Needed: the coupling between a robot's forearm drive and whatever tool or hand it carries. All distances are from the drive's output face, along its axis.

- The output is a 30 mm flange with a 12 mm recess 3 mm deep, four M3 threads on a 19 mm circle and a 2.5 mm pin. The pin stands 4 mm out on the same circle, 30° anticlockwise from a thread as seen from the hand, and the hand's two screws lie in line with that thread. The still face round it lies only 0.3 mm further back.
- The hand's shoulder is at 47 mm. From there a 26 mm spigot reaches 16 mm back toward the drive, with an M3 thread on each side, 8 mm from the shoulder.
- A loose ring, 34.5 mm bore and 8 mm high, belongs at 25 to 33 mm. It stands still while the coupling turns. The coupling centres it, and keeps it from dropping until the covers are screwed to it.
- The covers leave 48 mm inside.
- A flat lead, 6.2 × 1.5 mm, passes to the hand.
- Loads: 11 N m of twist, and 2.5 kg held 90 mm beyond the shoulder.
- 200 a year.

Every interface is round and on one axis, so this is a turned part, in 6061, anodised.

The first 3 mm are only 30 mm across, so the part touches the turning flange and not the still face. The body is then 34 mm, which leaves 0.25 mm inside the loose ring. A 38 mm ledge at 33.5 mm, 1.5 mm thick, catches the ring. It lies 0.5 mm under the ring's place, because the covers' screws have 0.2 mm of play in their holes: with only 0.05 mm there, the ring could be fixed while it rests on the turning ledge, and rub. Fixed 0.2 mm low, it still clears the ledge by 0.3 mm. The ring is lifted 0.5 mm while the first cover is screwed to it.

From the open end a 26 mm bore runs up to a 6 mm end wall. It is deeper than the spigot needs, because the four M3 heads sit inside on that wall and a key must reach them. A 9 mm hole through the wall passes the lead.

Two 3.4 mm holes cross the socket 8 mm from its mouth, with flats at 16 mm from the axis for the screw heads. They carry the twist: 11 / 0.026 = 423 N a screw. On 3 mm of wall under a 3 mm screw that presses with 47 MPa, which 6061 takes easily.

The part in CadQuery (millimetres):

```python
"""Wrist adapter. From the forearm drive's output face, at z = 0, down to the hand's shoulder, at z = -47: a socket for the spigot of a hand or tool.

FOREARM, WRIST_DROP and WRIST_RING_Z are measured from the elbow.
"""

import math
import cadquery as cq

FOREARM = 171
FIT = 0.03  # off a spigot or a bonded shaft
LEAD = 0.4  # lead-in chamfer
CLEAR = {2: 2.4, 2.5: 2.9, 3: 3.4, 4: 4.5, 5: 5.5, 6: 6.6, 8: 9}
PILOT_DEPTH = 3

# the forearm drive's output, Wave 11
OUT = (3, 19, 4)  # thread, circle, count
PILOT = 12
PIN = 2.5
CABLE_BORE = PILOT - 3

WRIST_DROP = 124
WRIST_D, WRIST_BORE, WRIST_FLAT, WRIST_RING_Z = 34, 26, 16, -153

end, ledge = WRIST_DROP - FOREARM, WRIST_DROP + WRIST_RING_Z - 4.5  # the wrist ring lies on the ledge until the covers take it, 0.5 mm higher
grip = 6
r, bore_r, ring_r = WRIST_D / 2, WRIST_BORE / 2, WRIST_D / 2 + 2

body = (
    cq.Workplane("XZ")
    .polyline([
        (0, 0), (15 - LEAD, 0), (15, -LEAD), (15, -3),
        (r - LEAD, -3), (r, -3 - LEAD), (r, ledge),
        (ring_r - 0.2, ledge), (ring_r, ledge - 0.2),
        (ring_r, end + 12.2), (ring_r - 0.2, end + 12), (r, end + 12),
        (r, end + LEAD), (r - LEAD, end),
        (bore_r + LEAD, end), (bore_r, end + LEAD),
        (bore_r, -grip), (0, -grip),
    ])
    .close()
    .revolve(360, (0, 0, 0), (0, 1, 0))
)

# spigot and cable bore
spigot = (
    cq.Workplane("XY")
    .circle((PILOT - FIT) / 2)
    .extrude(PILOT_DEPTH - 0.5)
    .faces(">Z")
    .chamfer(LEAD)
)
cable_bore = (
    cq.Workplane("XY", origin=(0, 0, PILOT_DEPTH))
    .circle(CABLE_BORE / 2)
    .extrude(-PILOT_DEPTH - grip)
)
body = body.union(spigot).cut(cable_bore)

screw_holes = (
    cq.Workplane("XY")
    .polarArray(OUT[1] / 2, 0, 360, OUT[2])
    .circle(CLEAR[OUT[0]] / 2)
    .extrude(-grip)
)
body = body.cut(screw_holes)

# the pin that stands out of the output face and clocks the link
pin_d = PIN + 0.05
pin_angle = math.radians(60)
pin_hole = (
    cq.Workplane("XZ")
    .polyline([(0, 0), (pin_d / 2, 0), (pin_d / 2, -4.6), (0, -4.6 - 0.3 * pin_d)])
    .close()
    .revolve(360, (0, 0, 0), (0, 1, 0))
    .translate((OUT[1] / 2 * math.cos(pin_angle), OUT[1] / 2 * math.sin(pin_angle), 0))
)
body = body.cut(pin_hole)

cross_hole = (
    cq.Workplane("XZ", origin=(0, 0, end + 8))
    .circle(CLEAR[3] / 2)
    .extrude(20, both=True)
)
body = body.cut(cross_hole)

# flats for the screws' heads
flat_y = (WRIST_FLAT + WRIST_D) / 2
flats = (
    cq.Workplane("XY", origin=(0, 0, end))
    .pushPoints([(0, flat_y), (0, -flat_y)])
    .rect(20, WRIST_D - WRIST_FLAT)
    .extrude(12)
)
result = body.cut(flats)
```
